Current of 37 A rms must pass from a cable terminal to the left end grid of a braking resistor, which runs at 400 to 600 °C, while little heat comes back to the cable. The datum is the axis of the M10 terminal stud at its forward-facing seat: the grid's outer face is 65.6 mm to the left, square to the seat, and a 17 mm insulating sleeve passes through it 153 mm up and 2.6 mm forward, where a ceramic insulator clamps the joint with about 5.7 kN. The grids' front edges are 22.6 mm forward, from 63 mm up; an earthed heat shield 47 mm up has a notch 54 mm wide, centred on the stud and open from 26.6 mm forward; the earthed front panel is 72.6 mm forward. Keep 8 mm of air to earthed metal, allow 2 mm either way for the stack's length, and plan for 1,000 a year.

Copper would waste less power but carry some 25 times the heat to the cable lug. I choose stainless steel 304, 30 x 2 mm, about 290 mm along its path. It conducts roughly 0.016 x 60 x 450/290 = 1.5 W from a grid 450 K hotter. Its resistance is about 0.72 x 0.29/60 = 3.5 milliohm, so 37 A loses only about 5 W in it.

Rising straight from the terminal, the bar would hit the grids. So it steps 38.6 mm forward, passes 16 mm in front of their edges and goes through the shield's notch with 12 mm of air. It then turns left and folds back to the end grid.

The L-shaped blank is laser-cut and bent three times, which makes one strip with no bolted joint in the heat. An 18 mm hole in the round eye clears the sleeve. At the foot, a slot 14 x 11 mm lets the bar shift sideways with the stack's length. Nickel plating gives better contact than stainless steel's own oxide film.

The part in CadQuery (millimetres):

```python
"""Left link bar."""

import cadquery as cq

NUT_H = {3: 2.4, 8: 6.8, 10: 8.4, 12: 10.8}
WASHER_T = {3: 0.5, 6: 1.6, 8: 1.6, 10: 2, 12: 2.5}
CLEAR = {3: 3.4, 6: 6.6, 8: 9, 10: 11, 12: 13}
CLIP = 5
GRIDS, GRID_PITCH = 20, 19.5
GRID_T = 0.7
GRID_HOLE = 18
GRID_X = [(i - (GRIDS - 1) / 2) * GRID_PITCH for i in range(GRIDS)]
ROD_H = 290
ROD_D = 170
MICA_T = 1
LINK_W, LINK_T, LINK_REACH = 30, 2, 38
LINK_X = GRID_X[-1] + GRID_T / 2
INSULATOR_X = LINK_X + LINK_T
RAIL_D = -136
TERMINAL_X, TERMINAL_H = 120, 137  # a lug 36 long stays 10 from the housing, however it is turned
BUSH_L = 18
LINK_SEAT = BUSH_L + MICA_T + WASHER_T[10] + NUT_H[10] + WASHER_T[10]
LINK_KNEE, LINK_SLOT = 28, 14  # the slot takes up the scatter of the stack's length
LINK_L, LINK_ARM = ROD_H - TERMINAL_H, INSULATOR_X - TERMINAL_X
LINK_STEP = ROD_D + LINK_REACH - LINK_T + RAIL_D - LINK_SEAT


def elbow(start, rise, reach):
    """A link bar's flat elbow: up the y axis from start, then along x at the height rise."""
    half = LINK_W / 2
    return (
        cq.Workplane("XY", origin=(0, 0, LINK_STEP))
        .polyline([(-half, start), (half, start), (half, rise - half), (reach, rise - half),
                   (reach, rise + half), (-half, rise + half)])
        .close()
        .extrude(LINK_T)
        .edges("|Z")
        .filter(lambda e: e.Center().x < LINK_W and e.Center().y > rise - LINK_W)
        .fillet(CLIP)
    )


def make_right_link_bar():
    """One strip from end grid to terminal, with no bolted joint in the heat; stainless, so little heat reaches the cable."""
    neck, fold = 2 * LINK_KNEE, LINK_ARM - 2 * LINK_T
    top = LINK_STEP + LINK_T
    inner, outer = LINK_T, 2 * LINK_T  # bend radii

    foot = (
        cq.Workplane("YZ")
        .moveTo(-LINK_W / 2, 0)
        .hLineTo(LINK_KNEE + LINK_T / 2 - outer)
        .tangentArcPoint((outer, outer))
        .vLineTo(LINK_STEP - inner)
        .tangentArcPoint((inner, inner))
        .hLineTo(neck)
        .vLineTo(top)
        .hLineTo(LINK_KNEE - LINK_T / 2 + outer)
        .tangentArcPoint((-outer, -outer))
        .vLineTo(LINK_T + inner)
        .tangentArcPoint((-inner, -inner))
        .hLineTo(-LINK_W / 2)
        .close()
        .extrude(LINK_W / 2, both=True)
        .edges("|Z").edges("<Y")
        .chamfer(CLIP)
    )
    slot = cq.Workplane("XY").slot2D(LINK_SLOT, CLEAR[10]).extrude(LINK_T)

    flange = (
        cq.Workplane("XZ", origin=(0, LINK_L, 0))
        .moveTo(LINK_W, top)
        .hLineTo(fold)
        .tangentArcPoint((outer, -outer))
        .vLineTo(top - LINK_REACH)
        .hLine(-LINK_T)
        .vLineTo(top - outer)
        .tangentArcPoint((-inner, inner))
        .hLineTo(LINK_W)
        .close()
        .extrude(LINK_W / 2, both=True)
    )

    eye_plane = cq.Workplane("YZ", origin=(LINK_ARM - LINK_T, LINK_L, top - LINK_REACH))
    eye = eye_plane.circle(LINK_W / 2).extrude(LINK_T)
    eye_hole = eye_plane.circle(GRID_HOLE / 2).extrude(LINK_T)

    return (
        foot.cut(slot)
        .union(elbow(neck, LINK_L, fold))
        .union(flange)
        .union(eye)
        .cut(eye_hole)
    )


result = make_right_link_bar().mirror("YZ")
```
